Under the 0.8 mm stainless deck of a popcorn machine sits a 50 W strip heater, 38 mm wide and 300 long, that keeps the corn above it warm. This part lies between the two and has to warm a broad area of deck instead of one stripe. Six M4 studs stand down from the deck, each with a weld flange 5.5 mm across and 1 mm high. From the heater's middle they are at (±130, ±150) and (0, ±137.5) mm, and the last two also hold the heater. A drawer guide begins 193 mm to one side, and wiring leaves 230 mm free to front and rear. The heater's own thermostat opens at 120 °C. Yearly need: 1,200.

Stainless deck sheet carries heat sideways poorly, so the spreading must happen in this plate. I choose aluminium 3003, which conducts about ten times as well, 1.5 mm thick.

At 370 × 440 mm it stays 8 mm clear of the drawer guide. The heater's 50 W leaves its own face at about 4,400 W/m²; over the plate's 0.163 m² that falls to about 300 W/m².

Contact matters as much as area. The six holes are 6 mm, so the studs' weld flanges sink into them. The plate is thicker than the flanges are high, so it lies flat on the deck and the heater lies flat on the plate. Nuts on the four outer studs hold the plate's outer parts up.

It is a flat laser-cut blank with 6 mm corner radii and no bends.

The part in CadQuery (millimetres):

```python
"""Heat spreader."""

import cadquery as cq

T_BRACKET = 1.5
CLEAR_STUD = 6
HEATER_PITCH = 275
SPREADER, SPREADER_PITCH = (370, 440), (260, 300)  # carries the heater's warmth under the deck
SIDES = (-1, 1)
CORNERS = [(sx, sy) for sy in SIDES for sx in SIDES]


def grid(x, y, pitch):
    """Four places round (x, y)."""
    return [(x + sx * pitch[0] / 2, y + sy * pitch[1] / 2) for sx, sy in CORNERS]


SPREADER_STUDS = grid(0, 0, SPREADER_PITCH) + [(0, s * HEATER_PITCH / 2) for s in SIDES]

spreader = (
    cq.Workplane("XY")
    .rect(*SPREADER)
    .extrude(T_BRACKET)
    .edges("|Z")
    .fillet(6)
    .faces(">Z")
    .workplane(origin=(0, 0, T_BRACKET))
    .pushPoints(SPREADER_STUDS)
    .hole(CLEAR_STUD)
)

result = spreader
```
